The steering electronics of a rescue boat sit in a welded box on deck that goes under water in a capsize. This part forms its mouth.

- The box is 4 mm aluminium sheet, 280 mm wide and 360 mm high outside, with upper corners of 12 mm radius. It stands on the deck, and its front is open.
- A flat 6 mm lid closes it on a sponge gasket, 6 mm thick and squeezed to 4.
- The lid is held by the boat's standard cover screws, M8 × 20, and comes off with a spanner.
- A circuit board of 160 by 190 mm must go in and out, with room for fingers.
- Watertight to 1 m of water (IP67).
- Salt spray; 30 a year.

Sheet of 4 mm can't hold threads or stay flat under a gasket, so the mouth gets a frame of its own: one laser-cut piece of 12 mm 5052-H32, welded to the box's front edge. Of a 20 mm screw, lid and squeezed gasket take 10 mm. The other 10 mm sits in the frame, 1.25 times the thread's diameter.

Outside it matches the box, 280 × 360 mm. The opening is 192 × 272 mm, so the board passes with 16 mm on each side. That leaves a flat rim 44 mm wide for the sponge. Eight tapped holes, at corners and mid-sides, stand 120 mm apart across and 160 mm up.

Three things need care. The threads run right through into the box, so the screws need sealing compound. And the lower corners are rounded like the upper ones, so the weld at the deck must fill a gap of about 5 mm there. Lid and sponge are as large as the frame and reach down to the deck, where a 5 mm bead along the frame's front would stand 1 mm further out than the squeezed sponge and hold the lid off. So the lower front edge has a milled bevel of 5 mm. The weld lies in it and is ground flush, which completes the rim.

CAD program (CadQuery, mm):

```python
"""Control box ring."""

import cadquery as cq

THIN = 4
THICK = 12
BEND_R = 8
RIM = 40
BOX_W = 280
BOX_H = 360
FOOT_BEVEL = 5  # the weld at the deck lies in it, ground flush with the rim


def rim_holes(w, h, across, along):
    """Screw places on a rectangle that lies RIM / 2 outside w by h."""
    return [((i / (across - 1) - 0.5) * (w + RIM), (j / (along - 1) - 0.5) * (h + RIM))
            for i in range(across) for j in range(along) if i in (0, across - 1) or j in (0, along - 1)]


BOX_HOLES = rim_holes(BOX_W - 2 * RIM, BOX_H - 2 * RIM, 3, 3)
BOX_RIM = (BOX_W - 2 * RIM, BOX_H - 2 * RIM, RIM)


def rim_plate(w, h, rim, screws, d, t, opening=True):
    """A ring, gasket, flange or lid that reaches rim beyond w by h; its opening is 8 smaller each way."""
    plate = (
        cq.Workplane("XY")
        .rect(w + 2 * rim, h + 2 * rim)
        .extrude(t)
        .edges("|Z")
        .fillet(BEND_R + THIN)
    )
    if opening:
        plate = plate.cut(cq.Workplane("XY").rect(w - 8, h - 8).extrude(t).edges("|Z").fillet(10))
    return plate.cut(cq.Workplane("XY").pushPoints(screws).circle(d / 2).extrude(t))


def make_control_box_ring():
    """The rim plate with its lower front edge bevelled; lid and sponge keep the full outline."""
    front = -BOX_H / 2
    bevel = (
        cq.Workplane("YZ")
        .polyline([
            (front - FOOT_BEVEL, THICK - 2 * FOOT_BEVEL),
            (front + 2 * FOOT_BEVEL, THICK + FOOT_BEVEL),
            (front - FOOT_BEVEL, THICK + FOOT_BEVEL),
        ])
        .close()
        .extrude(BOX_W, both=True)
    )
    return rim_plate(*BOX_RIM, BOX_HOLES, 8, THICK).cut(bevel)


result = make_control_box_ring()
```
